A thumb slides this piece 2.5 mm to switch the reel's line-out clicker on and off; it also carries the clicker's pawl. Heights are from the palm plate's inner face, outward positive.

The plate has a slot 4.1 mm wide, opening at 8.5 mm into a recess 8.2 mm wide; the surface around it is at about 9.1 mm. A detent spring of 0.8 mm wire lies from 1.0 to 1.8 mm and snaps round a 3 mm pin with about 4 N. The pawl, 3 mm thick with a 3.1 mm hole, swings freely from −2.1 to 0.9 mm. Below it goes a DIN 6799 clip, size 1.9, 0.5 mm thick. The spool's dished flange turns at −8.7 mm there. The click wheel turns with it, from −2.5 to −1.0 mm; with the clicker on, its teeth pass 2.9 mm from the pin's axis.

Wet thumbs and salt spray. Make 1,500 a year.

Everything here is round about one axis, so I turn it in one go from 316 stainless, which has no coating for the thumb to wear through. 303 cuts faster and more cleanly, but the sulphur that makes it do so also lets salt spray pit it; 316 stands salt much better. It is tumbled and polished bright.

From the outside in, there is a 7.6 mm pad with its edge rounded to 1.2 mm, standing about 3 mm proud of the plate so that a wet thumb finds it. Then comes a 4 mm stem, with 0.1 mm of play in the slot, and a 3 mm pin for detent spring and pawl. The step from stem to pin lies 0.1 mm above the spring, so the spring isn't pinched.

The clip's groove is 1.9 mm in diameter and 0.55 mm wide, placed 0.15 mm below the pawl. The pin ends 1 mm below the groove, 4.9 mm short of the turning flange.

The part in CadQuery (millimetres):

```python
"""Click button, turned from 316 stainless. The palm plate's inner face, the brief's zero, is at z = 49.5 here; z points outward."""

import cadquery as cq

FIT = 0.05
CLICK_D = 7.6
CLICK_PAD_Z = 58
CLICK_TOP_Z = 61.7
CLICK_STEM = 4
CLICK_PIN = 3
CLICK_PAWL_T = 3
CLICK_CLIP = (1.9, 4.5, 0.5)  # DIN 6799: groove, outside, thickness; narrower than the pawl, so that the click wheel passes it
DETENT_WIRE = 0.8
DETENT_Z = 51.3

CLICK_PAWL_Z = DETENT_Z - DETENT_WIRE - CLICK_PAWL_T - 0.1
CLICK_GROOVE_W = CLICK_CLIP[2] + FIT
CLICK_CLIP_Z = CLICK_PAWL_Z - 0.15 - CLICK_GROOVE_W

groove, z0, z1 = CLICK_CLIP[0], CLICK_CLIP_Z, CLICK_CLIP_Z + CLICK_GROOVE_W

result = (
    cq.Workplane("XZ")
    .moveTo(0, z0 - 1)
    .lineTo(CLICK_PIN / 2 - 0.2, z0 - 1)
    .lineTo(CLICK_PIN / 2, z0 - 1 + 0.2)
    .lineTo(CLICK_PIN / 2, z0)
    .lineTo(groove / 2, z0)
    .lineTo(groove / 2, z1)
    .lineTo(CLICK_PIN / 2, z1)
    .lineTo(CLICK_PIN / 2, DETENT_Z + 0.1)
    .lineTo(CLICK_STEM / 2, DETENT_Z + 0.1)
    .lineTo(CLICK_STEM / 2, CLICK_PAD_Z + FIT)
    .lineTo(CLICK_D / 2, CLICK_PAD_Z + FIT)
    .lineTo(CLICK_D / 2, CLICK_TOP_Z - 1.2)
    .tangentArcPoint((CLICK_D / 2 - 1.2, CLICK_TOP_Z), relative=False)
    .lineTo(0, CLICK_TOP_Z)
    .close()
    .revolve(360, (0, 0), (0, 1))
)
```
